- Middle piece of a small servo's housing: it holds motor and sensor below, gears above. Datum: x from its middle, z from the servo's underside.
- Roof piece meets it at z 26.6 (40.4 x 20 outline, 1.1 mm wall), floor piece at z 3.1. Four 1.7 mm screws pass at x ±18, y ±7.8.
- Motor 17 x 18, x -10.05, front at z 21.3; nose 5 x 1.4, pinion up to z 25.
- Potentiometer 11 square x 4.5, x 10, top at z 19.5, collar 5.95; screw at x 2.
- Circuit board 28 x 17 x 1, top at z 3.3.
- Bush 8 x 2.5, x 10, from z 20.5, 62 N.
- Gear pins, 2 mm: x -1 from z 21.85, 61 N; x -10 from z 26.3.
- A 15.4 mm wheel at x -1, z 23.6 to 24.5, meshes with the motor pinion. A cup wheel, bore 8.4, turns about x -10 from z 25.1; its web starts at z 29.2. The output wheel, 17.4 mm, turns about x 10 from z 27.
- Lead grommet, neck 5.2 x 2.6, on the lower joint at +x.
- 100,000 a year.

Two rooms back to back, with many seats in fixed relation, call for one moulding. PA6-GF30 is stiff enough for the pins: 61 N on 2 x 1.3 mm, between the chamfers, is 23 MPa.

A 1.3 mm deck divides the rooms, and the mould cores them from both ends with 0.5 degree draft. The outside parts at a band that stands 0.15 mm proud.

The pin at x -10 stands over the motor pinion, so a 7.6 mm hood bridges the pinion and carries the pin's boss. The hood fits inside the cup wheel's 8.4 mm bore and is open on the side where the first wheel meshes.

A 90 degree arc, tied to both side walls, cradles the motor. Two ribs flank the potentiometer and run on down to carry the board, ending in keys that locate it. Twelve crush ribs in the bush seat take up moulding scatter. Lips 0.8 mm high locate the roof piece and are interrupted at the output end.

The model, in build123d:

```python
"""Middle case."""

import math
from build123d import *

CASE_L, CASE_W, CORNER_R = 40.4, 20, 0.6
DRAFT = 0.5  # degrees; the case narrows a little toward the cover
WALL = 1.1
COVER_H, BAND_Z, SEAM_Z = 3.1, 24.1, 26.6
BAND_STEP, SEAM_BEVEL = 0.15, 0.15
SCREW_X, SCREW_Y = 18, 7.8
SCREW_CLEAR_D = 1.9
POST_R = 2
LEAD_IN, ROOT_R = 0.3, 0.4  # chamfer at each mouth, radius in inside corners
FIT_GAP = 0.1  # play at each lip and pilot, and beside motor and potentiometer
ROOM_L, ROOM_W = 37.8, 17.6  # at the open end
DECK_UNDER_Z, DECK_Z = 21.3, 22.6
LIP_T, LIP_H = 0.8, 0.8
SIDE_LIPS, END_LIP_L, END_LIP_GAP = [(-15.3, 5.5), (14.2, 15.8)], 11.2, 7.8  # from x to x; the gaps clear the output wheel
HOOD_D, HOOD_ROOF_Z, HOOD_Z, HOOD_WINDOW = 7.6, 25.3, 26.2, 1
PIN_BOSS_D, CENTRE_BOSS_Z, END_BOSS_Z = 4.4, 23.4, 29
CRADLE_T, CRADLE_H, CRADLE_ANGLE = 1, 9, 45
BUSH_BOSS_D, BUSH_BOSS_Z = 10.4, 22.9
POT_RIB_L, POT_RIB_T, POT_BOSS_D = 3.6, 1.15, 4.2
BOARD_RIB_Y, BOARD_KEY, BOARD_KEY_H = 6.4, 0.8, 1.4  # the board rests on two ribs, and a key on each clocks it
STAGES = [(0.3, 10, 50), (0.3, 11, 49), (0.3, 12, 48), (0.4, 13, 42)]  # module, pinion, wheel; from the motor on
SPANS = [m * (pinion + wheel) / 2 for m, pinion, wheel in STAGES]
OUTPUT_X = 10
CENTRE_X = OUTPUT_X - SPANS[3]
END_X = CENTRE_X - SPANS[2]
MOTOR_X = CENTRE_X - SPANS[0] - FIT_GAP / 2  # set out by the play of its pilot
PIN_PRESS_D = 1.98
CENTRE_PIN_Z = 21.85
CENTRE_PIN_L = 14
END_PIN_Z = 26.3
END_PIN_L = 9
PINS = [(CENTRE_X, CENTRE_PIN_Z, CENTRE_PIN_L), (END_X, END_PIN_Z, END_PIN_L)]
HUB_PLAY = 0.1
EDGE, TOOTH_EDGE = 0.15, 0.2  # chamfers at the small bores, and at the ends of the board's keys
OUTPUT_Z = 20.6
JOURNAL_L = 2.5
BUSH_D = 8
BUSH_L = 2.5
BUSH_Z = OUTPUT_Z + JOURNAL_L - HUB_PLAY - BUSH_L
SEAT_PRESS, SEAT_RIBS, SEAT_RIB_W, SEAT_RIB_H = 0.09, 12, 0.8, 0.15  # crush ribs in the bush's seat; the press is on the diameter
BUSH_SEAT_D = BUSH_D - SEAT_PRESS
BOARD_T = 1
BOARD_Z = 2.3
MOTOR_D = 17
MOTOR_NOSE_D = 5
POT_SIDE = 11
POT_H = 4.5
POT_Z = 19.5
POT_COLLAR_D = 5.95
POT_EAR = 8
POT_EAR_T = 1
POT_SCREW_L = 5
POT_PILOT_D = 1.6
RELIEF_NECK = (5.2, 2.6)
SLOPE = math.tan(math.radians(DRAFT))
WAIST_L, WAIST_W = (size - 2 * BAND_STEP for size in (CASE_L, CASE_W))
FOOT_L, FOOT_W = (size - 2 * SLOPE * (BAND_Z - COVER_H) for size in (WAIST_L, WAIST_W))
SCREWS = [(sx * SCREW_X, sy * SCREW_Y) for sx in (-1, 1) for sy in (-1, 1)]
BOARD_KEY_Y = ROOM_W / 2 - FIT_GAP - BOARD_KEY / 2
ON_BASE = (Align.CENTER, Align.CENTER, Align.MIN)


def level(z):
    return Plane.XY.offset(z)


def hanging(z):
    """A sketch plane at height z that faces down."""
    return Plane((0, 0, z), x_dir=(1, 0, 0), z_dir=(0, 0, -1))


def section(points):
    """A closed outline in the xz plane."""
    with BuildSketch(Plane.XZ) as sketch:
        with BuildLine():
            Polyline(*points, close=True)
        make_face()
    return sketch.sketch


def rims(part, z, *diameters):
    """The round edges of these diameters at height z."""
    return [e for e in part.edges().filter_by(GeomType.CIRCLE) if abs(e.arc_center.Z - z) < 0.001 and any(abs(2 * e.radius - d) < 0.015 for d in diameters)]


def edges_at(part, z):
    return part.edges().filter_by(lambda e: all(abs((e @ t).Z - z) < 0.001 for t in (0, 0.5, 1)))


def mouth(d, z, up=1):
    """The section of a 90 degree countersink of diameter d in the face at z."""
    return section([(0, z), (d / 2, z), (0, z - up * d / 2)])


def ribbed_seat(d, depth):
    """The room for a ring that is pressed in from above z = 0; ribs of diameter d take up the moulding's scatter."""
    with BuildPart() as seat:
        with BuildSketch():
            Circle(d / 2 + SEAT_RIB_H)
            with PolarLocations(d / 2, SEAT_RIBS):
                Rectangle(4 * SEAT_RIB_H, SEAT_RIB_W, mode=Mode.SUBTRACT)
            Circle(d / 2)
        extrude(amount=-depth)
        revolve(mouth(d + 2 * LEAD_IN, 0), Axis.Z)
        with Locations((0, 0, -depth)):
            Box(2 * d, 2 * d, depth, align=ON_BASE, mode=Mode.INTERSECT)
    return seat.part


lip_l, lip_w = (size - 2 * (WALL + FIT_GAP + LIP_T) for size in (CASE_L, CASE_W))
pot_boss_x, cradle_r, nose_r = OUTPUT_X - POT_EAR, MOTOR_D / 2 + FIT_GAP, (MOTOR_NOSE_D + FIT_GAP) / 2
rib_end_y = POT_SIDE / 2 + FIT_GAP + POT_RIB_L
bush_seat = Pos(OUTPUT_X, 0, BUSH_BOSS_Z) * ribbed_seat(BUSH_SEAT_D, BUSH_BOSS_Z - BUSH_Z)
with BuildPart() as room:  # under the deck, with a post in each corner
    with BuildSketch(level(COVER_H)):
        Rectangle(ROOM_L, ROOM_W)
    extrude(amount=DECK_UNDER_Z - COVER_H, taper=DRAFT)
    with Locations(*[(x, y, COVER_H) for x, y in SCREWS]):
        Cone(POST_R, POST_R + SLOPE * (DECK_Z - COVER_H), DECK_Z - COVER_H, align=ON_BASE, mode=Mode.SUBTRACT)
    fillet(edges_at(room, DECK_UNDER_Z), ROOT_R)
with BuildPart() as tray:  # over the deck
    with BuildSketch(hanging(SEAM_Z)):
        Rectangle(lip_l, lip_w)
    extrude(amount=SEAM_Z - DECK_Z, taper=DRAFT)
    with Locations(*[(x, y, DECK_Z) for x, y in SCREWS]):
        Cone(POST_R + SLOPE * (SEAM_Z - DECK_Z), POST_R, SEAM_Z - DECK_Z, align=ON_BASE, mode=Mode.SUBTRACT)
    fillet(edges_at(tray, DECK_Z), ROOT_R)
with BuildPart() as case:
    # drafted walls under a band where the mould parts; both seams are bevelled
    with BuildSketch(hanging(BAND_Z)):
        RectangleRounded(WAIST_L, WAIST_W, CORNER_R - BAND_STEP)
    extrude(amount=BAND_Z - COVER_H, taper=DRAFT)
    with BuildSketch(level(BAND_Z)):
        RectangleRounded(CASE_L, CASE_W, CORNER_R)
    extrude(amount=SEAM_Z - BAND_Z)
    with BuildSketch(hanging(BAND_Z)):
        RectangleRounded(CASE_L, CASE_W, CORNER_R)
    extrude(amount=2 * BAND_STEP, taper=45)
    chamfer(case.edges().group_by(Axis.Z)[0] + case.edges().group_by(Axis.Z)[-1], SEAM_BEVEL)
    # lips that locate the top case
    with BuildSketch(level(SEAM_Z)):
        for start, end in SIDE_LIPS:
            with Locations((start, 0)), GridLocations(0, lip_w + LIP_T, 1, 2):
                Rectangle(end - start, LIP_T, align=(Align.MIN, Align.CENTER))
        with GridLocations(lip_l + LIP_T, 0, 2, 1):
            Rectangle(LIP_T, END_LIP_L)
        with Locations((lip_l / 2, 0)):
            Rectangle(4 * LIP_T, END_LIP_GAP, mode=Mode.SUBTRACT)
    extrude(amount=LIP_H)
    lip_tops = case.edges().group_by(Axis.Z)[-1]
    chamfer([e for e in lip_tops if abs(e.center().X) > lip_l / 2 + LIP_T - 0.01 or abs(e.center().Y) > lip_w / 2 + LIP_T - 0.01], LEAD_IN)
    add(tray.part, mode=Mode.SUBTRACT)
    add(room.part, mode=Mode.SUBTRACT)
    # motor cradle: an arc, tied to both side walls
    with BuildSketch(hanging(DECK_UNDER_Z)):
        with BuildLine():
            inside = CenterArc((MOTOR_X, 0), cradle_r, -CRADLE_ANGLE, 2 * CRADLE_ANGLE)
            x, y = (inside @ 1).X, (inside @ 1).Y
            back_x = x + CRADLE_T
            back_y = math.sqrt((cradle_r + CRADLE_T) ** 2 - (back_x - MOTOR_X) ** 2)
            for side in (-1, 1):
                Polyline((x, side * y), (x, side * (ROOM_W / 2 + 0.3)), (back_x, side * (ROOM_W / 2 + 0.3)), (back_x, side * back_y))
            ThreePointArc((back_x, back_y), (MOTOR_X + cradle_r + CRADLE_T, 0), (back_x, -back_y))
        make_face()
    extrude(amount=CRADLE_H, taper=DRAFT)
    # potentiometer seat: screw boss tied to the cradle, and a rib at each flank
    with BuildSketch(hanging(DECK_UNDER_Z)):
        with Locations((pot_boss_x, 0)):
            Circle(POT_BOSS_D / 2)
            Rectangle(pot_boss_x - MOTOR_X - cradle_r - CRADLE_T / 2, POT_BOSS_D / 2, align=(Align.MAX, Align.CENTER))
    extrude(amount=DECK_UNDER_Z - POT_Z + POT_H - POT_EAR_T, taper=DRAFT)
    with BuildSketch(hanging(DECK_UNDER_Z)):
        with Locations((OUTPUT_X, 0)):
            with GridLocations(0, POT_SIDE + 2 * FIT_GAP + POT_RIB_L, 1, 2):
                Rectangle(POT_RIB_T, POT_RIB_L)
    extrude(amount=DECK_UNDER_Z - POT_Z + POT_H / 2, taper=DRAFT)
    # both ribs run on, narrower, to carry the board, and end in its keys
    with BuildSketch(hanging(DECK_UNDER_Z)):
        with Locations((OUTPUT_X, 0)), GridLocations(0, BOARD_RIB_Y + rib_end_y, 1, 2):
            Rectangle(POT_RIB_T, rib_end_y - BOARD_RIB_Y)
    extrude(amount=DECK_UNDER_Z - BOARD_Z - BOARD_T, taper=DRAFT)
    with BuildSketch(hanging(BOARD_Z + BOARD_T)):
        with Locations((OUTPUT_X, 0)), GridLocations(0, 2 * BOARD_KEY_Y, 1, 2):
            Rectangle(BOARD_KEY, BOARD_KEY)
    extrude(amount=BOARD_KEY_H)
    chamfer(case.edges().group_by(Axis.Z)[0], TOOTH_EDGE)
    # bosses for the bush and the centre pin
    with Locations((OUTPUT_X, 0, POT_Z)):
        Cylinder(BUSH_BOSS_D / 2, BUSH_BOSS_Z - POT_Z, align=ON_BASE)
    with Locations((CENTRE_X, 0, DECK_Z)):
        Cylinder(PIN_BOSS_D / 2, CENTRE_BOSS_Z - DECK_Z, align=ON_BASE)
    # hood over the motor pinion, open toward the first wheel; it carries the end pin
    with BuildSketch(level(DECK_Z)):
        with Locations((MOTOR_X, 0)):
            Circle(HOOD_D / 2)
        with Locations((MOTOR_X + HOOD_WINDOW, 0)):
            Rectangle(HOOD_D, HOOD_D, align=(Align.MIN, Align.CENTER), mode=Mode.SUBTRACT)
    extrude(amount=HOOD_Z - DECK_Z, taper=DRAFT)
    with Locations((MOTOR_X, 0, HOOD_ROOF_Z)):
        Cylinder(MOTOR_NOSE_D / 2 - 0.1, HOOD_Z - HOOD_ROOF_Z, align=ON_BASE)
    with BuildSketch(level(HOOD_ROOF_Z)):
        with Locations((END_X, 0)):
            Circle(PIN_BOSS_D / 2)
    extrude(amount=END_BOSS_Z - HOOD_ROOF_Z)
    with Locations((MOTOR_X, 0, DECK_UNDER_Z)):
        Cone(nose_r, nose_r - SLOPE * (HOOD_ROOF_Z - DECK_UNDER_Z), HOOD_ROOF_Z - DECK_UNDER_Z, align=ON_BASE, mode=Mode.SUBTRACT)
        Cone(nose_r + LEAD_IN, nose_r - LEAD_IN, 2 * LEAD_IN, align=ON_BASE, mode=Mode.SUBTRACT)
    # seats and holes
    with Locations((OUTPUT_X, 0, POT_Z)):
        Cylinder((POT_COLLAR_D + FIT_GAP) / 2, BUSH_Z - POT_Z, align=ON_BASE, mode=Mode.SUBTRACT)
    add(bush_seat, mode=Mode.SUBTRACT)
    for x, z, length in PINS:
        with Locations((x, 0, z)):
            Cylinder(PIN_PRESS_D / 2, length, align=ON_BASE, mode=Mode.SUBTRACT)
    with Locations((pot_boss_x, 0, POT_Z - POT_H)):
        Cylinder(POT_PILOT_D / 2, POT_SCREW_L + 0.8, align=ON_BASE, mode=Mode.SUBTRACT)
    with Locations(*[(x, y, COVER_H) for x, y in SCREWS]):
        Cone(SCREW_CLEAR_D / 2 + SLOPE * (BAND_Z - COVER_H), SCREW_CLEAR_D / 2, BAND_Z - COVER_H, align=ON_BASE, mode=Mode.SUBTRACT)
        Cylinder(SCREW_CLEAR_D / 2, SEAM_Z - COVER_H, align=ON_BASE, mode=Mode.SUBTRACT)
    chamfer(rims(case, POT_Z, POT_COLLAR_D + FIT_GAP) + rims(case, END_BOSS_Z, PIN_PRESS_D) + rims(case, POT_Z - POT_H + POT_EAR_T, POT_PILOT_D), LEAD_IN)
    chamfer(rims(case, CENTRE_BOSS_Z, PIN_PRESS_D), EDGE)
    # half of the notch for the strain relief
    with Locations((FOOT_L / 2, 0, COVER_H)):
        Box(3 * WALL, *RELIEF_NECK, mode=Mode.SUBTRACT)

result = case.part
```
